Four M3 screws clamp a drone's motor onto a thin-walled square tube of 6063-T6, passing through both walls, and this part keeps the walls from caving in. It stands on the motor's axis between inner faces 18 mm apart; that distance varies a little with each batch of tube. The screws pull 830 N each, and at their closest their shanks come within 6.5 mm of the axis. Both walls have an 8 mm hole on the axis for the motor's shaft, which must stay free. A plastic carrier holds the part in a 9.95 mm bore, with a recess 14 mm across on the side away from the motor, its floor 2 mm from the inner face of the wall there. The clamp must hold through vibration and summer heat. Yearly need: 1,200.

Plastic would creep under a lasting 3.3 kN, so the sleeve is turned from 6061-T6 bar. It is drilled 8 mm for the shaft and 10 mm outside, which gives 28 mm² and 118 MPa. The 0.3 mm chamfer narrows the foot to 19 mm², or 174 MPa. That is under the sleeve's yield of about 240 MPa, but level with the 170 MPa or so of the tube's wall, which is the reason not to tighten the screws further.

The head is 12.4 mm across and 2 mm high. It supports the wall right beside the screws and still clears their shanks by 0.3 mm. It also stops the sleeve in its carrier.

The nominal length is 18 mm. Turning lets each lot be faced to the measured bore of its tube, so that the walls hardly bend before they bear.

The model, in FreeCAD:

```python
"""Motor sleeve."""

import FreeCAD as App
import Part
from FreeCAD import Vector

TUBE = 20  # outside width of the square tube
ARM_WALL = 1
SHAFT_HOLE = 8
SLEEVE_L = TUBE - 2 * ARM_WALL  # faced to the bore of each batch of tube, half at each end
SLEEVE_D, SLEEVE_HEAD_D, SLEEVE_HEAD_H, SLEEVE_CHAMFER = 10, 12.4, 2, 0.3

sleeve = Part.makeCylinder(SLEEVE_D / 2, SLEEVE_L - SLEEVE_HEAD_H)
head = Part.makeCylinder(SLEEVE_HEAD_D / 2, SLEEVE_HEAD_H, Vector(0, 0, SLEEVE_L - SLEEVE_HEAD_H))
sleeve = sleeve.fuse(head).removeSplitter()
ends = [e for e in sleeve.Edges if e.CenterOfMass.z < 0.01 or e.CenterOfMass.z > SLEEVE_L - 0.01]
sleeve = sleeve.makeChamfer(SLEEVE_CHAMFER, ends)
sleeve = sleeve.cut(Part.makeCylinder(SHAFT_HOLE / 2, SLEEVE_L + 2, Vector(0, 0, -1)))

result = sleeve
Part.show(result)
```
